One part, dropped in from above by hand, has to stop all 15 trays of a wafer magazine from sliding out at the front. Heights are from the magazine's floor. It passes through a 5 mm reamed hole in a bar between 219 and 227, then through notches in the trays at every 13 mm, and ends in another 5 mm hole in the base, from 0 to 8, whose mouth is a funnel 9 across. It must not reach below the floor.

In a 2 g bump the trays push on it with 140 N, spread evenly between the two holes. Sprung balls that stand 0.4 into the holes, at 4 and 223, should hold it down until it is pulled. A knob sits on the bar's top; it has a 5 mm socket 4 deep and is held by an M3 screw from above. Wiping with isopropanol must not harm it.

The holes limit the diameter, so strength has to come from the material. A 4.9 rod over a span of 211 sees 140 × 211 / 8 = 3.7 N·m, or 320 MPa. Ordinary 303 yields at about 240, so I use ground 17-4PH bar, bought aged, which yields at about 1000. It still bows some 3 mm in such a bump, then springs back.

Ground bar leaves only the ends to turn. The foot stops 0.5 above the floor and has a 1.5 chamfer, which makes a point that finds the funnel and nudges trays into line.

Two round grooves of R1.5 at 4 and 223 take the balls. They leave 4.2 of diameter and lie inside the holes, away from the bending at mid-span. Their gentle flanks let a pull on the knob push the balls back. The top stands 4 above the bar to fill the knob's socket and has an M3 thread 5 deep.

CAD program (build123d, mm):

```python
"""Lock rod."""

from build123d import *

CORE = {2: 1.6, 2.5: 2.05, 3: 2.5, 4: 3.3}  # tap drills
HEIGHT = 227
PLATE = 8
BALL_OUT = {3: 0.4, 4: 0.8}
ROD_HOLE = 5
ROD_D = 4.9
ROD_FOOT, ROD_C, ROD_THREAD, ROD_DRILL = 0.5, 1.5, 5, 6.5
ROD_GROOVE_R = 1.5  # detent grooves
ROD_DETENTS = (PLATE / 2, HEIGHT - PLATE / 2)
KNOB_SOCKET = 4

with BuildPart() as rod:
    with BuildSketch(Plane.XY.offset(ROD_FOOT)):
        Circle(ROD_D / 2)
    extrude(amount=HEIGHT + KNOB_SOCKET - ROD_FOOT)
    chamfer(rod.edges().sort_by(Axis.Z)[0], ROD_C)
    with Locations(*[(0, 0, z) for z in ROD_DETENTS]):
        Torus(ROD_HOLE / 2 - BALL_OUT[3] + ROD_GROOVE_R, ROD_GROOVE_R, mode=Mode.SUBTRACT)
    with Locations((0, 0, HEIGHT + KNOB_SOCKET)):
        CounterBoreHole(CORE[3] / 2, 3 / 2, ROD_THREAD, ROD_DRILL)

result = rod.part
```
